This is the outer wall of a robot's head, between a floor plate and a crown. It hides camera and cables, and gives the head its face.

Datum: centre of the floor plate's underside, x forward, z up, mm. All outlines are superellipses with exponent 2.5.
- Floor plate: 5 thick, 151.4 wide, 153.4 long.
- Crown: its lower edge lies at z = 83; 169 wide, reaching 101.5 back and 87.5 forward. Four posts at x = ±50, y = ±36 stand on the floor, and screws from below pull the crown down.
- Camera: 90 wide, 25 high with round ends, centre at z = 41, front glass at x = 87. It looks straight ahead and is screwed to the floor plate's upright.
- The wall comes on from above before the camera's screws are set.
- Knocks by hand; indoor use. 30 a year.

The crown is pulled toward the floor anyway, so the ring needs no screws: it is held between them. A ledge 3 mm thick reaches about 4 mm over the floor plate's edge, and the crown lies on the top rim, which is 3.5 mm wide. Below the ledge a hem surrounds the plate and centres the ring. The crown's posts reach 78 mm down from its edge to the plate's top. Printed parts scatter by about 0.3 mm each, so a ring of just that height could rattle with up to 0.6 mm of play. The top rim therefore stands 0.8 mm higher, at z = 83.8, and lifts the crown's edge by as much. Even a low ring then meets the crown 0.2 mm before the posts reach the floor, and is pressed. A high one meets it 1.4 mm before, and the crown's 2.5 mm roof bends by that much as the screws draw the posts down.

Double curvature, an inner ledge and pockets from several sides would need a mould with slides. For thirty a year I print it in PA12 powder, smooth and paint it. The wall is about 3 mm.

The camera window is 94 by 28 mm, so it leaves 2 mm at the ends and 1.5 mm above and below. The glass lies about 9 mm behind the skin in the middle, where it is less likely to be struck, but under 2 mm at its ends.

Each side has a scoop and the back a deep step. They are closed by 3 mm floors, so nothing inside shows. A band round each scoop is sunk by 1.2 mm.

The part in CadQuery (millimetres):

```python
"""Head ring. The brief's datum, the centre of the floor plate's underside, lies at x = -22, y = 0, z = 39 here."""

import math
import cadquery as cq

HEAD_X, HEAD_FLOOR, DECK_T, HEAD_TOP, HEAD_FULL = -22, 39, 5, 126, 2.5
HEAD_ROWS = [(z, -wide, wide, -back, ahead, HEAD_FULL) for z, wide, back, ahead in ((HEAD_FLOOR - 4, 83, 84, 84), (54, 90, 93, 94), (92, 91, 104, 96), (HEAD_TOP - 4, 85, 102, 88))]


def side(y):
    """A workplane with x and z as its two ways; it looks toward -y."""
    return cq.Workplane("XZ", origin=(0, y, 0))


def front(x):
    """A workplane with y and z as its two ways; it looks toward +x."""
    return cq.Workplane("YZ", origin=(x, 0, 0))


def outline(corners):
    """A closed sketch through corners (u, v) or (u, v, radius)."""
    points = [c[:2] for c in corners]
    sketch = cq.Sketch().polygon(points + points[:1])
    for u, v, radius in (c for c in corners if len(c) > 2):
        sketch = sketch.reset().vertices(cq.selectors.NearestToPointSelector((u, v, 0))).fillet(radius)
    return sketch.reset()


def oblong(u0, u1, v0, v1, radius=0):
    return [(u, v, radius) if radius else (u, v) for u, v in ((u0, v0), (u1, v0), (u1, v1), (u0, v1))]


def slab(plane, corners, thickness):
    return plane.placeSketch(outline(corners)).extrude(thickness)


def running(lengths):
    """The running total of the lengths, from 0."""
    totals = [0]
    for length in lengths:
        totals.append(totals[-1] + length)
    return totals


def count_up_to(totals, s):
    """How many of the totals are no greater than s."""
    return sum(1 for total in totals if total <= s)


def skin_section(x, y0, y1, z0, z1, n, mid):
    """A closed curve across x: y0 to y1 wide at height mid, z0 to z1 high; n is 2 for an ellipse and more for a fuller one."""
    y, half, edges = (y0 + y1) / 2, (y1 - y0) / 2, []
    for high in (z1 - mid, z0 - mid):
        turns = [k * math.pi / 400 for k in range(401)]
        fine = [cq.Vector(x, y + half * math.copysign(abs(math.cos(t)) ** (2 / n), math.cos(t)), mid + high * round(math.sin(t), 12) ** (2 / n)) for t in turns]
        run = running((b - a).Length for a, b in zip(fine, fine[1:]))
        marks = [(count_up_to(run, run[-1] * k / 12) - 1, run[-1] * k / 12) for k in range(1, 12)]
        points = [fine[0], *(fine[i] + (fine[i + 1] - fine[i]) * ((s - run[i]) / (run[i + 1] - run[i])) for i, s in marks), fine[-1]]
        tangents = [cq.Vector(0, 0, math.copysign(run[-1] / 12, s * high)) for s in (1, -1)]
        edges.append(cq.Edge.makeSpline(points, tangents=tangents, parameters=list(range(13)), scale=False))
    return cq.Wire.assembleEdges(edges)


def skin(rows, at, wall=0, count=14):
    """A smooth solid along the x of a plane through rows (x, y0, y1, z0, z1, n, mid). With a wall: the room inside, open at both ends."""
    rows = [(*r, 0)[:7] for r in rows]
    if wall:
        near = [(rows[max(k - 1, 0)], rows[min(k + 1, len(rows) - 1)]) for k in range(len(rows))]
        rows = [(r[0] + (r is b) - (r is a), *(r[i] + wall * math.hypot(1, (b[i] - a[i]) / (b[0] - a[0])) * (1 if i % 2 else -1) for i in range(1, 5)), *r[5:]) for r, (a, b) in zip(rows, near)]
    steps = [math.hypot(b[0] - a[0], max(abs(v - u) for u, v in zip(a[1:5], b[1:5]))) for a, b in zip(rows, rows[1:])]
    rates = [[(v - u) / h for u, v in zip(a, b)] for a, b, h in zip(rows, rows[1:], steps)]
    slopes = [rates[0], *([2 * p * q / (p + q) if p * q > 0 else 0 for p, q in zip(a, b)] for a, b in zip(rates, rates[1:])), rates[-1]]
    starts, sections = running(steps), []
    for s in (i * starts[-1] / (count - 1) for i in range(count)):
        k = min(count_up_to(starts, s), len(steps)) - 1
        h = steps[k]
        t = (s - starts[k]) / h
        row = [(1 + 2 * t) * (1 - t) ** 2 * a + t * (1 - t) ** 2 * h * p + t * t * (3 - 2 * t) * b + t * t * (t - 1) * h * q for a, b, p, q in zip(rows[k], rows[k + 1], slopes[k], slopes[k + 1])]
        sections.append(skin_section(*row).moved(cq.Location(at)))
    return cq.Workplane(obj=cq.Solid.makeLoft(sections))


HEAD_ALONG = cq.Plane(origin=(HEAD_X, 0, 0), xDir=(0, 0, 1), normal=(1, 0, 0))
CAMERA_X = HEAD_X + 62
CAMERA_Z = 80
RIM_RISE = 0.8  # the ring is this much higher than the crown's posts, so the crown presses on it


def head_plan(row, inset, z, height):
    """An upright solid from z up, with the outline of a row drawn in by inset."""
    wire = skin_section(z, row[1] + inset, row[2] - inset, row[3] + inset, row[4] - inset, row[5], 0).moved(cq.Location(HEAD_ALONG))
    return cq.Workplane(obj=cq.Solid.extrudeLinear(cq.Face.makeFromWires(wire), cq.Vector(0, 0, height)))


def make_head_ring():
    """The open frame round the head, with a scoop over each ear, a step at the back and a window for the camera."""
    ear = [(HEAD_X - 50, 58, 4), (HEAD_X + 26, 56, 6), (HEAD_X + 28, 84, 6), (HEAD_X - 26, 96, 8)]

    room = skin([(HEAD_FLOOR + 8, -83, 83, -85, 85, HEAD_FULL), *((x, a + 3, b - 3, c + 3, e - 3, n) for x, a, b, c, e, n in HEAD_ROWS[1:3]), (HEAD_TOP - 3, -81, 81, -98, 84, HEAD_FULL)], HEAD_ALONG, count=8)
    for y in (100, -68):
        room = room.cut(slab(side(y), oblong(HEAD_X - 52, HEAD_X + 31, 53, 98), 32))
    room = room.cut(slab(front(HEAD_X - 110), oblong(-72, 72, 64, 108), 38))

    surrounds = slab(side(100), [(HEAD_X - 60, 52, 5), (HEAD_X + 32, 50, 10), (HEAD_X + 35, 89, 10), (HEAD_X - 29, 103, 12)], 200)
    surrounds = surrounds.cut(skin(HEAD_ROWS, HEAD_ALONG, 1.2, 8))

    ring = (
        skin(HEAD_ROWS, HEAD_ALONG, count=8)
        .union(head_plan(HEAD_ROWS[-1], 0.5, HEAD_TOP - 5, 1 + RIM_RISE))  # the raised rim, with the outline of the crown's edge
        .cut(surrounds)
        .cut(head_plan(HEAD_ROWS[0], 7, HEAD_FLOOR - 10, 10 + DECK_T))
        .cut(head_plan(HEAD_ROWS[0], 11, HEAD_FLOOR, 12))
        .cut(room)
    )
    for y in (100, -71):
        ring = ring.cut(slab(side(y), ear, 29))
    ring = ring.cut(slab(side(80), [(HEAD_X - 110, 66), (HEAD_X - 75, 72, 6), (HEAD_X - 75, 100, 6), (HEAD_X - 110, 106)], 160))
    return ring.cut(slab(front(CAMERA_X), oblong(-47, 47, CAMERA_Z - 14, CAMERA_Z + 14, 13), 50))


result = make_head_ring()
```
